- What it does: closes the slanting gap between two white shells on a robot's left flank, joins them, and holds a status light.
- Datum: midway between the drive wheels, floor z = 0, y to the rear. Depths count from the body's given outer skin.
- Shell edges: y −94 and −51 at z 350; y 9 and 60 at z 550. Their inner faces there lie 7 mm deep.
- Light line: from y −92 at z 298, through y 7 at z 505, to y 131 at z 657.
- Diffuser: 14 wide, 2.5 thick, outer face 5.9 deep.
- LED strip behind it: 8 wide, 1.8 thick, 3 W, with its lead at the lower end.
- The body's hem is at z 220; a rear panel begins at x 145.
- Behind the band, the edge of a steel deck lies 15 mm deep at z 420 to 424.
- Indoors, 0 to 40 °C; only handling loads. 1,000 a year.

The band follows a curved skin and needs a stepped channel along a curve, so it is injection moulded, in black ABS that recedes between the white shells. Its face lies 7.4 mm deep, which leaves 0.4 mm for bonding tape behind both shells. It runs on under each edge, and the tape makes one flank of the three pieces.

The wall is 3 mm thick. Along the light line it deepens into a trough. The diffuser lies on a ledge about 2 mm wide on each side and stands 1.5 mm proud of the band. The LED strip sticks to the trough's floor, 12.2 mm deep, with nearly 2 mm of air before the diffuser. The trough is nominally 10 mm wide for the 8 mm strip. Its sides narrow inward along the mould's opening direction, for draft. A 4 mm hole at the lower end lets the lead out. The trough's back lies 14.2 mm deep and clears the deck's edge by under 1 mm.

The model, in CadQuery:

```python
"""Left light band."""

import math
import cadquery as cq

WALL = 3  # of the white shells and of the band
BOND = 0.1  # bond line under trims
BODY_ROWS = [  # z, half width, front y, back y, fullness of the front
    (220, 247, -245, 265, 2.7),
    (370, 242, -252, 262, 2.7),
    (520, 234, -245, 249, 2.7),
    (670, 219, -218, 226, 2.6),
    (820, 198, -171, 199, 2.8),
]
BODY_WIDEST_Y = 45
BODY_BACK_FULLNESS = 2.5
HEM_Z = 220
REAR_PANEL_X = 145
BEVEL_DROP = 4  # the white shells dip this far at their edges
BAND_DEPTH = BEVEL_DROP + WALL + 0.4  # behind the shells, on bonding tape
HEM_TUCK, HEM_TUCK_H = 7, 30  # the body draws in by so much at its hem, over this height
LOWER_HEM_Z, HEM_SLOPE = 231, 0.06
SIDE_EDGE = [(205, 36), (222, 47.5), (238, 53), (264, 57), (350, 63.6), (480, 74.6), (550, 82.6), (608, 91.5), (655, 105.5), (682, 119), (712, 145), (760, 170), (900, 200)]
SIDE_CREASE = [(205, 34), (222, 44.5), (238, 49), (264, 51.8), (350, 57.7), (480, 68), (550, 75), (608, 83.5), (660, 96.5), (700, 114), (735, 145), (775, 167), (900, 195)]
LOWER_EDGE = [(212, 80), (227, 68.5), (241, 64.8), (262, 65), (360, 72.4), (440, 79.5), (505, 86.2), (560, 95.8), (615, 110.5), (647, 124), (668, 146), (690, 165)]
BAND_LAP = 2.6  # degrees by which the black band runs on under each shell where the side shell's bevel spans 6; it varies with that bevel
LAMP_LINE = [(64, 298), (71.4, 393), (76.8, 449), (82.6, 505), (89.1, 552), (99.4, 600), (110.8, 639), (116.6, 657)]
LAMP_W, LAMP_PROUD = 14, 1.5
DIFFUSER_T = 2.5
TROUGH_W, TROUGH_DEPTH, TROUGH_WALL, TROUGH_HOLE = 10, 12.2, 2, 4  # behind the diffuser; its floor lies so deep under the skin
BAND_PULL = 96


def way(turn):
    """The level direction that points out of the robot at that turn."""
    return cq.Vector(math.sin(math.radians(turn)), -math.cos(math.radians(turn)), 0)


def between_rows(rows, at):
    """The sizes at that place, on the one smooth curve through all rows."""
    shares = [math.prod((at - other[0]) / (row[0] - other[0]) for other in rows if other is not row) for row in rows]
    return [sum(share * row[i] for share, row in zip(shares, rows)) for i in range(1, len(rows[0]))]


def oval(turn, fullness):
    """Across and forward on a unit oval: fullness 2 is a circle, 6 nearly a square."""
    across, forward = math.sin(math.radians(turn)), math.cos(math.radians(turn))
    size = (abs(across) ** fullness + abs(forward) ** fullness) ** (1 / fullness)
    return across / size, forward / size


def along_rows(rows, at):
    """The size at that place, on straight lines through the rows with their corners rounded."""
    slopes = [(b[1] - a[1]) / (b[0] - a[0]) for a, b in zip(rows, rows[1:])]
    size = rows[0][1] + slopes[0] * (at - rows[0][0])
    for k in range(1, len(rows) - 1):
        half, past = min(rows[k][0] - rows[k - 1][0], rows[k + 1][0] - rows[k][0]) / 2, at - rows[k][0]
        size += (slopes[k] - slopes[k - 1]) * (max(past, 0) if abs(past) > half else (past + half) ** 2 / (4 * half))
    return size


def body(turn, z):
    """The point on the body's skin at that turn and height."""
    half, front, back, fullness = between_rows(BODY_ROWS, z)
    ahead = math.cos(math.radians(turn)) > 0
    across, forward = oval(turn, fullness if ahead else BODY_BACK_FULLNESS)
    over_hem = (z - LOWER_HEM_Z + HEM_SLOPE * forward * half) / HEM_TUCK_H
    drawn_in = 1 - HEM_TUCK / half * max(1 - over_hem, 0) ** 2 * (1 - max(forward, 0) ** 12)
    reach = BODY_WIDEST_Y - front if ahead else back - BODY_WIDEST_Y
    return cq.Vector(half * across * drawn_in, BODY_WIDEST_Y - forward * reach * drawn_in, z)


def normal(turn, z, step=0.5):
    return (body(turn + 0.1, z) - body(turn - 0.1, z)).cross(body(turn, z + step) - body(turn, z - step)).normalized()


def under(turn, z, depth):
    """The point at the same height that lies so deep under the skin."""
    out = normal(turn, z)
    level = cq.Vector(out.x, out.y, 0)
    return body(turn, z) - level * (depth / level.Length ** 2)


def arc_on(z, first, last, depth, count=8):
    points = [under(first + (last - first) * k / count, z, depth) for k in range(count + 1)]
    return cq.Edge.makeSpline(points, parameters=list(range(count + 1)))


def joined(outer, inner):
    """A closed section from two curves, with straight lines between them."""
    return cq.Wire.assembleEdges([
        outer,
        cq.Edge.makeLine(outer.endPoint(), inner.startPoint()),
        inner,
        cq.Edge.makeLine(inner.endPoint(), outer.startPoint()),
    ])


def levels(low, high, step):
    count = round((high - low) / step)
    return [low + (high - low) * k / count for k in range(count + 1)]


def lofted_peg(at, along, d, length, draft=1.0):
    """A round pin with draft, d across at its start; it is lofted, as it meets a sculpted wall."""
    widening = length * math.tan(math.radians(draft))
    return (
        cq.Workplane(cq.Plane(origin=at, normal=along))
        .circle(d / 2)
        .workplane(offset=length / 2)
        .circle(d / 2 + widening / 2)
        .workplane(offset=length / 2)
        .circle(d / 2 + widening)
        .loft()
    )


def lamp_bar(width):
    """The lamp's round-ended outline along the mould's way; it narrows inward, for draft."""
    pull = way(BAND_PULL)
    outlines = []
    for out, half in ((245, width / 2 + 0.3), (175, width / 2 - 0.5)):
        line = [p + pull * (out - p.dot(pull)) for p in (under(turn, z, BAND_DEPTH) for turn, z in LAMP_LINE)]
        spine = cq.Edge.makeSpline(line)
        stations = [(spine.positionAt(k / 12), spine.tangentAt(k / 12)) for k in range(13)]
        there, back = [
            cq.Edge.makeSpline([at + along.cross(pull) * (side * half) for at, along in stations[::side]])
            for side in (1, -1)
        ]
        tips = (stations[-1][0] + stations[-1][1] * half, stations[0][0] - stations[0][1] * half)
        outlines.append(cq.Wire.assembleEdges([
            there,
            cq.Edge.makeThreePointArc(there.endPoint(), tips[0], back.startPoint()),
            back,
            cq.Edge.makeThreePointArc(back.endPoint(), tips[1], there.startPoint()),
        ]))
    return cq.Workplane(obj=cq.Solid.makeLoft(outlines, True))


def along_lamp(outer, inner):
    """A wall between two depths under the skin, all round the lamp."""
    sections = []
    for z in levels(280, 680, 50):
        first, last = 45 + (z - 280) / 12, 85 + (z - 280) / 9
        sections.append(joined(arc_on(z, first, last, outer), arc_on(z, last, first, inner)))
    return cq.Workplane(obj=cq.Solid.makeLoft(sections))


LENS_DEPTH = BAND_DEPTH - LAMP_PROUD
LAMP_LEAD = under(*LAMP_LINE[0], TROUGH_DEPTH)


def make_left_light_band():
    """The diffuser lies on a ledge all round a trough, and the LED strip on its floor."""
    sections = []
    for z in levels(HEM_Z - 7, 735, 9):
        lap = BAND_LAP * (along_rows(SIDE_EDGE, z) - along_rows(SIDE_CREASE, z)) / 6
        first, last = along_rows(SIDE_EDGE, z) - lap, along_rows(LOWER_EDGE, max(z, LOWER_HEM_Z - 4)) + lap
        sections.append(joined(arc_on(z, first, last, BAND_DEPTH), arc_on(z, last - 0.18 * lap, first + 0.18 * lap, BAND_DEPTH + WALL)))

    below_hem = cq.Workplane("XY").box(1000, 1000, HEM_Z + 1, centered=(True, True, False))
    rear_opening = cq.Workplane("XY").box(1000, 1000, 1000, centered=False).translate((REAR_PANEL_X - 1000, 100, 0))

    return (
        cq.Workplane(obj=cq.Solid.makeLoft(sections))
        .cut(below_hem)
        .cut(rear_opening)
        .union(along_lamp(BAND_DEPTH + WALL / 2, TROUGH_DEPTH + TROUGH_WALL).intersect(lamp_bar(LAMP_W + TROUGH_WALL)))
        .cut(along_lamp(0, LENS_DEPTH + DIFFUSER_T + BOND).intersect(lamp_bar(LAMP_W + 2 * BOND)))
        .cut(along_lamp(0, TROUGH_DEPTH).intersect(lamp_bar(TROUGH_W)))
        .cut(lofted_peg(LAMP_LEAD - way(BAND_PULL) * 5, way(BAND_PULL), TROUGH_HOLE, 7))
    )


result = make_left_light_band()
```
